- Holds the front bearing of a small rack pinion ahead of a wall, while the rack runs past between bearing and wall.
- Datum: the wall's rear face, on the pinion's axis; depths run forward.
- Wall: front face at 12.5 mm; 14 H7 hole from 8.1 to 12.5. Behind it, a pocket 15.1 wide and 17.6 high; a gear wheel turns up to depth 7.0.
- Bearing: 9 mm outside, 4 wide, from 19.2 to 23.2; slides in by hand from behind.
- Shaft: goes in from behind; largest diameter 9.5, at the teeth, 13.6 to 18.6.
- Rack, vertical, to the right: teeth 3.75 from the axis, depths 13.4 to 18.8; ahead of that, its body 5.69 from the axis.
- Moving carriage: walls 5.7 to each side, floor at depth 24.3.
- Load: 153 N across the bearing at a stall. Greased, indoors.
- 1,000 a year.

The bearing must sit true to the wall's hole, so one turned piece carries both the spigot and the bearing seat, cut in one chucking. Free-cutting steel 11SMnPb30 suits that, and is blackened.

The spigot is 14.04 mm, a press fit in the hole. A 17 mm flange behind stops it, and two flats 15 mm apart turn its window to the rack.

The bore is 10 mm, so the 9.5 mm teeth pass through. Ahead of the wall both sides are milled away, leaving two posts 6.8 mm wide, above and below the pinion. The rack's tips clear them by 0.35 mm. The ring round the bearing is cut to 10.8 mm, which leaves 0.3 mm to the carriage's walls.

Each post is at least 1.9 mm thick and 6.7 mm long. Sharing 153 N, with both ends held, they bend at about 76.5 × 3.35 / 4.2 = 61 MPa, which is low for this steel.

The part in OpenSCAD (millimetres):

```openscad
// Pinion cage.

$fn = 96;

EPS = 0.01;
LEAD_IN = 0.3;
EDGE_BREAK = 0.2;
WEB = 12.5;
FRONT_BEARING = [4, 5.6, 6, 9, 4];
SEAT_PLAY = 0.01;  // H7: the outer rings slide in by hand
FRONT_SEAT_D = FRONT_BEARING[3] + SEAT_PLAY;
WHEEL_POCKET = 7;
FRONT_LIP_D = 7.5;
FRONT_SEAT = 19.2;
FRONT_LIP = FRONT_SEAT + FRONT_BEARING[4];
CAGE_D = 14;
CAGE_PRESS = 0.04;
CAGE_BORE = 10;
CAGE_END = 24;
CAGE_EYE_W = 10.8;
CAGE_POST_W = 6.8;
CAGE_FLANGE = [WHEEL_POCKET + 0.1, WHEEL_POCKET + 1.1];
CAGE_FLANGE_D = 17;
CAGE_FLATS = 15;

function xy(p) = [p[0], p[1]];
function towards(at, to, c) = at + (to - at) * c / norm(to - at);

// An outline's corners; a corner [r, z, c] is chamfered by c.
function broken(points) = let (n = len(points)) [
    for (i = [0 : n - 1])
        let (corner = points[i], at = xy(corner))
        each len(corner) > 2
            ? [for (j = [i + n - 1, i + 1]) towards(at, xy(points[j % n]), corner[2])]
            : [at]
];

CAGE_R = (CAGE_D + CAGE_PRESS) / 2;
PINION_CAGE = [
    [CAGE_BORE / 2, CAGE_FLANGE[0], LEAD_IN],
    [CAGE_FLANGE_D / 2, CAGE_FLANGE[0], EDGE_BREAK],
    [CAGE_FLANGE_D / 2, CAGE_FLANGE[1]],
    [CAGE_R, CAGE_FLANGE[1]],
    [CAGE_R, WEB - LEAD_IN],
    [CAGE_R - 0.1, WEB],
    [CAGE_R - 0.1, CAGE_END, LEAD_IN],
    [FRONT_LIP_D / 2, CAGE_END],
    [FRONT_LIP_D / 2, FRONT_LIP],
    [FRONT_SEAT_D / 2, FRONT_LIP],
    [FRONT_SEAT_D / 2, FRONT_SEAT, LEAD_IN],
    [CAGE_BORE / 2, FRONT_SEAT]
];
CAGE_CUTS = [  // width left, from, to
    [CAGE_FLATS, CAGE_FLANGE[0] - EPS, CAGE_FLANGE[1] + EPS],
    [CAGE_POST_W, WEB, FRONT_SEAT],
    [CAGE_EYE_W, FRONT_SEAT - EPS, CAGE_END + EPS]
];

module side_cut(width, near, far) {
    translate([0, 0, near])
        linear_extrude(far - near)
            difference() {
                circle(CAGE_FLANGE_D);
                square([width, 2 * CAGE_D], center = true);
            }
}

module cage() {
    difference() {
        rotate_extrude() polygon(broken(PINION_CAGE));
        for (cut = CAGE_CUTS) side_cut(cut[0], cut[1], cut[2]);
    }
}

cage();
```
